Roof and back wall are wanted for the bridge of a benchtop robot, 200 a year. Datum: bench top z = 0, midway between the bridge's two columns x = y = 0, x to the rear.

- Floor: rear edge x = 78.5, M4 threads at z = 557, y = ±124 and ±351. Underside z = 551.
- Beam: top z = 668.5, M4 threads at x = -45, y = ±100 and ±300.
- End caps: inner faces y = ±380.5, upper edges chamfered 10 mm at 45°.
- The moving carriage passes up through the roof line, its back at x = -79.
- A motor housing travels over the roof, underside z = 674.
- Drag chain: rests on the roof, its end held by M4 screws at x = 38 and 62, y = -147. A row of leads 40 mm wide enters it from inside at x = 49, y = -195.
- A stepper motor inside, at y = 323, needs air.

The bridge twists under load; any stiffness the casing adds is welcome.

Between the beam's top at 668.5 and the passing housing at 674 there is room for one sheet and low screw heads. So the roof is 1.5 mm steel with its top at z = 670. It is folded once, down the back to z = 551.

Screwed to both beam and floor, the sheet turns their open L into a box, which resists twist far better. The roof's front edge stops at x = -73, 6 mm behind the carriage.

Six slots of 64 x 2 mm at y = 329 let the motor's heat out; the other end has the same. The leads pass a 45 x 27 mm opening, sized for a grommet. Two 5.4 mm holes take clinch nuts for the chain, since 1.5 mm is too thin for a thread. The roof's end corners are cut back for the caps' chamfers. The caps are 761 mm apart; a back wall of that length would keep them off their seats by the powder on its ends, about 0.1 mm each. So the sheet ends 0.5 mm sooner on each side: the wall, 760 mm long, at y = ±380, the roof at y = ±370.3. Eight 3.4 mm holes lie in the back wall. The finish is powder coat.

The part in CadQuery (millimetres):

```python
"""Bridge casing."""

import cadquery as cq


def pm(half, middle=0):
    return (middle - half, middle + half)


def grid(us, vs):
    return [(u, v) for u in us for v in vs]


def row(middle, pitch, count):
    return [middle + pitch * (k - (count - 1) / 2) for k in range(count)]


CLEAR = {3: 3.4, 4: 4.5, 5: 5.5, 6: 6.6, 8: 9.0}
CLINCH_HOLE = 5.4
T = 1.5  # all covers
BEND_R = 1.5
BEND = T + BEND_R  # outside radius of a fold
SEAM = 0.5  # room for powder and cutting tolerance at each end cap
VENT_W, VENT_PITCH, VENT_COUNT = 2, 10.5, 6
CORNER_R = 5.5  # corners of the grommet's opening
COLUMN_TOP = 551
BRIDGE_HALF = 382
BRIDGE_REAR = 80
BRIDGE_TOP = 670
CAP_CHAMFER = 10
ROOF_FRONT = -73
SPAN_T = 12  # floor, beam and end plates
FLOOR_Z = COLUMN_TOP + SPAN_T / 2
BEAM_FACE = -51
BEAM_X = BEAM_FACE + SPAN_T / 2
ROOF_SCREWS_Y = row(0, 200, 4)
CASING_SCREWS_Y = (-351, -124, 124, 351)
BRIDGE_VENT_Z = 613.5
CASING_VENT = (329, 64)
CASING_HOLES = grid(pm(65.5, -200), pm(39.5, 611)) + grid(pm(49.5, -200), pm(27, 611))
GROMMET, GROMMET_HOLE = (49, -195), (45, 27)
CHAIN_X = 50
CHAIN_FIXED = -135
CHAIN_TAB = 24
CHAIN_SCREWS_X = pm(12, CHAIN_X)
CHAIN_FIXED_SCREWS = grid(CHAIN_SCREWS_X, [CHAIN_FIXED - CHAIN_TAB / 2])

end, roof_end = BRIDGE_HALF - T - SEAM, BRIDGE_HALF - CAP_CHAMFER - 1.2 - SEAM

# roof and rear wall, folded from one sheet
casing = (
    cq.Workplane("XZ")
    .moveTo(ROOF_FRONT, BRIDGE_TOP)
    .lineTo(BRIDGE_REAR - BEND, BRIDGE_TOP)
    .tangentArcPoint((BRIDGE_REAR, BRIDGE_TOP - BEND), relative=False)
    .lineTo(BRIDGE_REAR, COLUMN_TOP)
    .lineTo(BRIDGE_REAR - T, COLUMN_TOP)
    .lineTo(BRIDGE_REAR - T, BRIDGE_TOP - BEND)
    .tangentArcPoint((BRIDGE_REAR - BEND, BRIDGE_TOP - T), relative=False)
    .lineTo(ROOF_FRONT, BRIDGE_TOP - T)
    .close()
    .extrude(end, both=True)
)

# the corners make room for the end caps' chamfers
corner = (
    cq.Workplane("YZ", origin=(ROOF_FRONT, 0, 0))
    .polyline([
        (roof_end, BRIDGE_TOP),
        (roof_end, BRIDGE_TOP - BEND),
        (end, BRIDGE_TOP - BEND - end + roof_end),
        (end, BRIDGE_TOP),
    ])
    .close()
    .extrude(BRIDGE_REAR - ROOF_FRONT)
)
casing = casing.cut(corner).cut(corner.mirror("XZ"))

# rear wall: vents and screw holes
casing = (
    casing.copyWorkplane(cq.Workplane("YZ", origin=(BRIDGE_REAR, 0, 0)))
    .pushPoints(grid(pm(CASING_VENT[0]), row(BRIDGE_VENT_Z, VENT_PITCH, VENT_COUNT)))
    .slot2D(CASING_VENT[1], VENT_W)
    .cutBlind(-T)
    .pushPoints(grid(CASING_SCREWS_Y, [FLOOR_Z]))
    .hole(CLEAR[4], T)
    .pushPoints(CASING_HOLES)
    .hole(CLEAR[3], T)
)

# roof: screw holes and the grommet's opening
casing = (
    casing.copyWorkplane(cq.Workplane("XY", origin=(0, 0, BRIDGE_TOP)))
    .pushPoints(grid([BEAM_X], ROOF_SCREWS_Y))
    .hole(CLEAR[4], T)
    .pushPoints(CHAIN_FIXED_SCREWS)
    .hole(CLINCH_HOLE, T)
)
opening = (
    cq.Workplane("XY", origin=(*GROMMET, BRIDGE_TOP - T))
    .box(*GROMMET_HOLE, T, centered=(True, True, False))
    .edges("|Z")
    .fillet(CORNER_R)
)
casing = casing.cut(opening)

result = casing
```
